Design the sheet for the toothed inner part of a servo motor's stator. The core is 40 mm long, with twelve teeth facing a ten-pole rotor.

From the motor's axis outward: the rotor is 29 mm in diameter and gives about 0.9 T in the gap. Twelve finished coils are pushed over the teeth from outside. Each has a straight opening 4.85 mm wide and reaches from 16 to 24.55 mm. A separate yoke ring is then pressed over everything. Its opening has flats 24.6 mm from the axis, each with a seat for one tooth, 4.85 mm wide and 0.5 mm deep.

The field alternates at up to 333 Hz. The teeth must hold their spacing while the coils go on. We make 3,000 motors a year, so the sheets will run into six figures.

Coils come from outside, so each tooth must be straight and open at its outer end. I make the teeth 4.8 mm wide. Each gathers 7.85 mm of gap at 0.9 T, which is about 1.5 T in the tooth, still below saturation.

Loose teeth would need a jig for every stack. Instead, bridges at the bore tie the twelve into one star. They are 0.5 mm thick at their thinnest: enough to hold the spacing, and thin enough to saturate, so they leak only part of the flux.

The bore is 30 mm, 0.5 mm clear of the rotor. The teeth end 25.115 mm from the axis, 0.015 beyond the bottom of the yoke's seats, so the joint in the flux path closes under pressure. Their outer corners are rounded 0.25 mm.

M400-50A at 0.5 mm is a common sheet that keeps eddy losses acceptable at 333 Hz. At 80 sheets a core, or 240,000 a year, a progressive die is the obvious tool.

The part in CadQuery (millimetres):

```python
"""Lamination."""

import math
import cadquery as cq

PRESS = 0.03  # a made shaft over its bore
STATOR_BORE = 30
LAMINATION_T = 0.5
SLOTS = 12
TOOTH_W, TOOTH_FROM, TOOTH_TO, TOOTH_SEAT, SLOT_R = 4.8, 16, 24.6, 0.5, 0.25  # each tooth ends in a seat in the yoke
BRIDGE_W, BRIDGE_T = 2, 0.5  # ties two teeth at the bore


def turned(point, angle):
    c, s = math.cos(math.radians(angle)), math.sin(math.radians(angle))
    return (point[0] * c - point[1] * s, point[0] * s + point[1] * c)


def star_corners():
    """The star's outline: twelve straight teeth, tied at the bore by thin bridges."""
    half, end = 180 / SLOTS, TOOTH_TO + TOOTH_SEAT + PRESS / 2
    side = [(end, TOOTH_W / 2), (TOOTH_FROM, TOOTH_W / 2), turned((STATOR_BORE / 2 + BRIDGE_T, -BRIDGE_W / 2), half)]
    return [turned(p, 2 * half * k) for k in range(SLOTS) for p in [(x, -y) for x, y in side[::-1]] + side]


lamination = (
    cq.Workplane("XY")
    .polyline(star_corners())
    .close()
    .extrude(LAMINATION_T)
    .edges("|Z")
    .filter(lambda e: math.hypot(e.Center().x, e.Center().y) > TOOTH_TO)
    .fillet(SLOT_R)
    .faces(">Z")
    .workplane(origin=(0, 0, 0))
    .hole(STATOR_BORE)
)

result = lamination
```
